Requirements for the rod guide in the head of a hydraulic counterbalance:

- The rod is hard-chromed, Ø31.9, and slides at up to 0.4 m/s over a stroke of about 230 mm. Side load is small, as both ends of the cylinder are hinged.
- The head has a Ø50 bore that ends in a flat floor, with a Ø34 hole for the rod beyond.
- Two Ø9 oil ports open into the bore, each centred 28 mm from the floor. Both must stay open.
- Oil at up to 250 bar stands on the side away from the floor.
- The part carries a U-ring 32 × 40 × 6 on the rod. It also seals against the head with an O-ring 45 × 2.
- 0 to 55 °C, 400 a year.

Oil pressure pushes the gland onto the floor of its bore, so a press fit at Ø50.06 is enough to hold it and no thread or circlip is needed.

It is 24 mm long, which covers only 0.5 mm of each oil port's edge. The bore is Ø32 before pressing and closes a little in the head, which leaves a close running fit on the rod. A groove of Ø40 × 7, 4 mm from the oil end, holds the U-ring. The remaining 17 mm guide the rod.

At the floor the outside steps down to Ø44.8 over 1.6 mm. The 2 mm O-ring lies round this nose and is squeezed to 1.6 between shoulder and floor, so the head needs no groove of its own.

Phosphor bronze runs well on chrome. Bore, seat and groove are turned from tube in one chucking, so they share one axis.

The model, in OpenSCAD:

```openscad
// Rod gland. z = 0 is its oil end, and the floor of the head's bore is at z = 24.

$fn = 96;

TIGHT = 0.06;
ROD_D = 32;
GLAND = [50, 28, 52];
ROD_SEAL = [ROD_D, 40, 6];
ROD_SEAL_Z = 7.5;

function toward(a, b, size) = a + size * (b - a) / norm(b - a);

// The profile with those of its corners chamfered.
function broken(profile, numbers, size = 0.5) =
    let (n = len(profile))
    [for (k = [0 : n - 1])
        let (chamfered = len([for (i = numbers) if (i == k) i]) > 0)
        each chamfered
            ? [toward(profile[k], profile[(k + n - 1) % n], size),
               toward(profile[k], profile[(k + 1) % n], size)]
            : [profile[k]]];

THIN_GROOVE = 1.6;

function groove(r, z, depth, width) = [
    [r, z + width / 2],
    [r + depth, z + width / 2],
    [r + depth, z - width / 2],
    [r, z - width / 2]
];

GLAND_LENGTH = GLAND[2] - GLAND[1];
GLAND_R = (GLAND[0] + TIGHT) / 2;
GLAND_NOSE = 22.4;
ROD_GLAND = broken([
    [ROD_D / 2, 0],
    [GLAND_R, 0],
    [GLAND_R, GLAND_LENGTH - THIN_GROOVE],
    [GLAND_NOSE, GLAND_LENGTH - THIN_GROOVE],
    [GLAND_NOSE, GLAND_LENGTH],
    [ROD_D / 2, GLAND_LENGTH],
    each groove(ROD_D / 2, ROD_SEAL_Z, (ROD_SEAL[1] - ROD_D) / 2, ROD_SEAL[2] + 1)
], [0, 1, 2, 5]);

rotate_extrude()
    polygon(ROD_GLAND);
```
